Each joint of a small robot arm is driven on one side of its motor. This part carries the other side: a bracket's cheek swings on it, 90° either way, dry and without service. 10,000 a year.

All distances run along the joint's axis from the motor's middle.
- Motor case: a round recess, 8.1 mm across, with its floor at 18 and its mouth at 19. An M3 thread runs on below the floor.
- Cheek: inner face at 21, outer face at 24.5, with an 8.3 mm hole. It is moulded PC-ABS and must not slide off outward.
- Screw: M3 × 10, head 5.6 mm across and 2.4 mm high. It must clamp firmly without pinching the cheek.

When the neighbouring joint stalls, the cheek presses sideways with 31 N. Keep the screw head from standing out where wires could catch.

Acetal runs dry against PC-ABS with little wear, and at 10,000 a year it is injection moulded. The load is light: 31 N over 8 × 3.5 mm is 1.1 MPa.

The body is 8 mm across, so the cheek's hole has 0.3 mm of play. Its foot drops 1 mm into the case's recess, which centres it and takes the side load off the screw.

The screw clamps the bush, not the cheek. Its head sits on a shoulder at 23.5, and the force goes straight down to the recess floor. A 10 mm cap keeps the cheek on; it starts at 24.9 and so leaves 0.4 mm for the cheek to turn freely.

The head lies in a 6 mm pocket, 0.4 mm below the cap's top at 26.3. That leaves a wall of about 1 mm round the pocket, enough there because the clamping force passes below it. The cap's outer edge is rounded.

CAD program (build123d, mm):

```python
"""Idler bush. z is the distance from the servo's middle. The screw clamps the bush to the case; the cheek turns on it."""

from build123d import *

LEAD_IN = 0.4
SERVO_COVER_Y = 19
HORN_Y = 21
CHEEK_T = 3.5
CHEEK_Y = HORN_Y + CHEEK_T
BUSH_D, BUSH_CAP_D, BUSH_CAP_T, BUSH_PLAY, BUSH_SINK, BUSH_SEAT_Y = 8, 10, 1.4, 0.4, 1, 23.5


def turned(*profile):
    """A body of revolution about z from (radius, z) points."""
    with BuildPart() as part:
        with BuildSketch(Plane.XZ):
            Polygon(*profile, align=None)
        revolve()
    return part.part


foot, cap = SERVO_COVER_Y - BUSH_SINK, CHEEK_Y + BUSH_PLAY
with BuildPart() as bush:
    add(turned((1.6, foot), (BUSH_D / 2 - LEAD_IN, foot), (BUSH_D / 2, foot + LEAD_IN), (BUSH_D / 2, cap), (BUSH_CAP_D / 2, cap),
               (BUSH_CAP_D / 2, cap + BUSH_CAP_T), (3, cap + BUSH_CAP_T), (2.95, BUSH_SEAT_Y), (1.7, BUSH_SEAT_Y)))
    fillet(bush.edges().group_by(Axis.Z)[-1].sort_by(SortBy.RADIUS)[-1], 0.5)

result = bush.part
```
